- Locks a robot's roll shaft into its hub without play, by pressing on a flat.
- Datum: on the flat, midway between the hub's four threads; u along the shaft toward its end, v across.
- Shaft: 16 mm across, with a flat 6 mm from its axis, 25 mm long (from u −13 to the shaft's end at u +12) and 10.6 mm wide.
- Hub: its surface lies 0.5 mm below the flat on both sides, with four M5 threads at u ±6, v ±13. Each screw pulls with 7 kN.
- Both sit inside a 60 mm bore that is centred on the shaft and turns with them; screw heads must clear it too.
- Torque 43 N·m at most, reversing at every stroke.
- A fitter tightens it on the bench.
- 300 a year.

Reversing torque would soon hammer a key loose, so the joint relies on clamping. Four screws press the bar on the flat with 28 kN. To turn, the shaft would have to lift the bar over the flat's edge, 5.3 mm from the middle: 28 × 5.3 = 148 N·m, more than three times what is asked.

The bar bends between its screws. Each side pulls 14 kN at about 10.4 mm from the load's centre, or 145 N·m. A section 24 mm long and 10 mm thick sees 362 MPa. Cold-drawn C45 takes about 500 MPa; at 8 mm thickness the stress would be 566.

At 38 mm wide, the bar leaves metal outside the 5.5 mm holes, and its screw heads pass the bore with nearly 3 mm to spare. Bright flat bar, 25 × 10, already has the broad faces needed, so the piece is only sawn 38 mm long, milled on one edge to 24, drilled, tumbled and blackened.

The part in CadQuery (millimetres):

```python
"""Roll clamp."""

import cadquery as cq

CLEAR = {3: 3.4, 4: 4.5, 5: 5.5, 6: 6.6, 8: 9, 10: 11, 12: 13.5, 16: 18}
JAW_L, JAW_W, JAW_T = 24, 38, 10  # the bar that clamps the flat

jaw = (
    cq.Workplane("XY")
    .box(JAW_L, JAW_W, JAW_T, centered=(True, True, False))
    .faces(">Z")
    .workplane()
    .rarray(2 * 6, 2 * 13, 2, 2)
    .hole(CLEAR[5])  # clamp screws
)

result = jaw
```
